A lead-filled steel case shields a radioactive source. This is its front end plate, and it also carries the mechanism in front.

Datum: the plate's centre, y up. Behind it, the 3 mm steel case ends in a flat ring of 45 to 65 mm radius and must be joined tight, since molten lead is poured in. Leave a rim beyond 79 mm radius, where a support foot is attached. A round block of 304 stainless steel, 30 mm across, passes through the centre.

In front:
- a selector of about 7 kg, plus 2 kg of tubes, on four posts at (±39.6, ±39.6), its weight about 170 mm ahead;
- a sensor with M3 screws at (±7, 19), its foot lying flat across the centre block's upper edge;
- a sheet bracket with M4 screws at (±22, 76).

The finished shield weighs 50 kg and is hoisted from above by both ends. Room: 98 mm above centre, ±112 mm sideways. 40 a year.

S235 welds well to the case and the foot, and with 309L filler to the stainless centre block. The plate is 12 mm thick, laser cut, with the bore and threads machined in one set-up.

The disc is 180 mm across, so 11 mm of rim is left outside the 79 mm radius for the foot's weld. The bore is 30.1 mm with a 0.5 mm chamfer in front, where the weld goes. The weld is ground flush, since the sensor lies across it.

The selector's overhang makes about 15 N m. Over posts 79 mm apart that is about 100 N in each upper screw, so M6 threads straight through the plate are ample. They come out under the case's flat ring, so the tight weld must run round the ring's inner edge, at 45 mm radius, before the case is closed. A weld round the outside alone would let molten lead creep into them. The M3 and M4 threads are blind, 6.5 and 7.5 mm deep, and don't open a way into the lead.

Two ears with 12 mm holes at (±56, 80) take the hoist's shackles. Even if two ears carried all 50 kg, each would see 245 N on 16 × 12 mm, about 1.3 MPa. They top out at 94 mm, inside the room above. Fillets of 8 mm blend them into the disc.

CAD program (build123d, mm):

```python
"""Shield flange."""

import math
from build123d import *

SHIELD_END_D = 180
FLANGE_T = 12
EAR_AT = (56, 80)
EAR_R = 14
EAR_HOLE = 12
JUNCTION_D = 30
SENSOR_BOLTS, STAY_BOLTS = [(-7, 19), (7, 19)], [(-22, 76), (22, 76)]
PILLAR_R = 56
PITCH = {3: 0.5, 4: 0.7, 5: 0.8, 6: 1, 8: 1.25, 10: 1.5, 12: 1.75}
LEAD_IN = 0.3
DOWN = (Align.CENTER, Align.CENTER, Align.MAX)
SIDES = (1, -1)


def outline(corners, inset=0.0):
    """The face inside corners (x, y, radius), which run counter-clockwise, drawn in by inset."""
    points, edges, arcs = [Vector(c[0], c[1]) for c in corners], [], []
    for k, (p, c) in enumerate(zip(points, corners)):
        a, b = (p - points[k - 1]).normalized(), (points[(k + 1) % len(points)] - p).normalized()
        turn = math.atan2(a.cross(b).Z, a.dot(b))
        left = Vector(-a.Y - b.Y, a.X + b.X).normalized()
        p = p + left * (inset / math.cos(turn / 2))
        r = c[2] - math.copysign(1, turn) * inset if len(c) > 2 and c[2] else 0
        run = r * abs(math.tan(turn / 2))
        arcs.append((p - a * run, p + left * math.copysign(r / math.cos(turn / 2) - r, turn), p + b * run))
    for k, (start, middle, end) in enumerate(arcs):
        if (start - arcs[k - 1][2]).length > 1e-6:
            edges.append(Edge.make_line(arcs[k - 1][2], start))
        if (end - start).length > 1e-6:
            edges.append(Edge.make_three_point_arc(start, middle, end))
    return Face(Wire(edges))


def polar(radius, angle):
    return radius * math.cos(math.radians(angle)), radius * math.sin(math.radians(angle))


def ring(radius, count, start=0):
    return [polar(radius, start + 360 * k / count) for k in range(count)]


def mirrored(points):
    return [(side * x, y) for side in SIDES for x, y in points]


def on(points, z, turn=(0, 0, 0)):
    return [Location((x, y, z), turn) for x, y in points]


def drilled(places, d, depth):
    with Locations(*places):
        Cylinder(d / 2, depth, align=DOWN, mode=Mode.SUBTRACT)


def pointed(places, d, depth):
    """Blind holes that end in the drill's point."""
    with Locations(*places):
        add(Solid.revolve(Plane.XZ * outline([(0, 0), (0, -depth - 0.3 * d), (d / 2, -depth), (d / 2, 0)]), 360, Axis.Z), mode=Mode.SUBTRACT)


def eased(places, d, size=LEAD_IN):
    """A lead-in at the mouth of each hole."""
    with Locations(*places):
        Cone(d / 2, d / 2 + size, size, align=DOWN, mode=Mode.SUBTRACT)


def tapped(places, d, depth):
    """Blind threads, drilled three pitches deeper."""
    drilled(places, d, depth)
    pointed(places, round(d - PITCH[d] + 0.01, 1), depth + 3 * PITCH[d])


PILLARS = ring(PILLAR_R, 4, 45)


def shield_end():
    """An end plate, with two ears for the hoist's shackles."""
    with BuildSketch() as end:
        Circle(SHIELD_END_D / 2)
        with Locations(*mirrored([EAR_AT])):
            Circle(EAR_R)
        fillet([v for v in end.vertices() if v.Y > 1 and abs(math.hypot(v.X, v.Y) - SHIELD_END_D / 2) < 0.01], 8)
        with Locations(*mirrored([EAR_AT])):
            Circle(EAR_HOLE / 2, mode=Mode.SUBTRACT)
    return end.sketch


with BuildPart() as flange:
    extrude(shield_end(), FLANGE_T)
    drilled(on([(0, 0)], FLANGE_T), JUNCTION_D + 0.1, FLANGE_T)
    eased(on([(0, 0)], FLANGE_T), JUNCTION_D + 0.1, 0.5)
    drilled(on(PILLARS, FLANGE_T), 6, FLANGE_T)
    tapped(on(SENSOR_BOLTS, FLANGE_T), 3, 6.5)
    tapped(on(STAY_BOLTS, FLANGE_T), 4, 7.5)

result = flange.part
```
